A 20 mm control cable has to pass over the handles of a tracked machine without touching the operator's hands. A small stand carries it, and you are designing its two uprights, which should be identical.

Datum is the level steel plate on which an upright stands. A second level plate rests on top, its underside 175 mm above the datum. The upright leans 16° forward. A cross rung meets it 62 mm up, measured along the upright.

The cable's clip is held by one 4.2 mm tapping screw in the upright's side face, 135 mm up along its axis. If the cable snags, it can pull there with 150 N. The stand is out in the rain. Yearly need: 120.

Square tube gives the clip and the rung flat faces, which round tube would not. I take 25 × 25 × 2 mm in S235.

A snagged cable bends one upright at its foot by 150 × 135 = 20,250 N·mm. The section modulus, with the tube's rounded corners, is 1,228 mm³, or 955 mm³ where the drain notch takes 8 mm out of the front wall, so the stress is about 21 MPa. The tube could be lighter, but a 2 mm wall welds easily and gives the tapping screw something to bite.

Both ends are sawn at 16°, parallel to each other, so they sit flat on the two level plates, which close the tube's ends once welded round, but for a drain notch at the foot. The length on the axis is 175 / cos 16° = 182 mm.

A 3.3 mm pilot hole for the screw goes straight through both side walls at 135 mm. Either upright can then carry the clip, and there is no left or right version to mix up.

But three of the pair's four holes stay open to the rain, and without a drain water can stand in an upright up to 128 mm deep and rust it from inside. A 5 mm hole just clear of the weld would still hold back 5 mm of it. So the drain is a half-round notch, 8 mm wide and 4 mm high, in the foot of the front wall, which the lean shelters from the rain. The weld stops on either side of it, and the water runs out over the lower plate.

The part in FreeCAD (millimetres):

```python
"""Stand post, drawn with its axis along z and its ends slanted. The origin is where the axis meets the lower plate; the post leans toward +x."""

import math

import FreeCAD as App
import Part
from FreeCAD import Vector

TAPPING_PILOT = 3.3
STAND_TUBE = (25, 25, 2, 3)
STAND_LEAN = 16
STAND_H = 175
STAND_CLIP = 135
STAND_DRAIN = 8


def rounded_bar(w, h, r, length, start):
    bar = Part.makeBox(w, h, length, Vector(-w / 2, -h / 2, start))
    return bar.makeFillet(r, [e for e in bar.Edges if e.BoundBox.ZLength > length / 2])


def box_tube(section, length, start=0):
    w, h, wall, r = section
    outer = rounded_bar(w, h, r, length, start)
    return outer.cut(rounded_bar(w - 2 * wall, h - 2 * wall, r - wall, length, start))


def make_stand_post():
    slope = math.tan(math.radians(STAND_LEAN))
    length = STAND_H / math.cos(math.radians(STAND_LEAN))
    piece = box_tube(STAND_TUBE, length + 20, -10)

    # the space between the two slanted ends
    x, y = STAND_TUBE[0], STAND_TUBE[1]
    side = Part.makePolygon([
        Vector(-x, -y, -x * slope),
        Vector(x, -y, x * slope),
        Vector(x, -y, length + x * slope),
        Vector(-x, -y, length - x * slope),
        Vector(-x, -y, -x * slope),
    ])
    piece = piece.common(Part.Face(side).extrude(Vector(0, 2 * y, 0)))

    # for the cable's clip
    clip = Part.makeCylinder(TAPPING_PILOT / 2, 2 * y, Vector(0, -y, STAND_CLIP), Vector(0, 1, 0))
    # drain notch in the front wall's foot; the weld stops on either side
    drain = Part.makeCylinder(STAND_DRAIN / 2, x, Vector(0, 0, STAND_TUBE[0] / 2 * slope), Vector(1, 0, 0))
    return piece.cut(clip).cut(drain).removeSplitter()


result = make_stand_post()
Part.show(result)
```
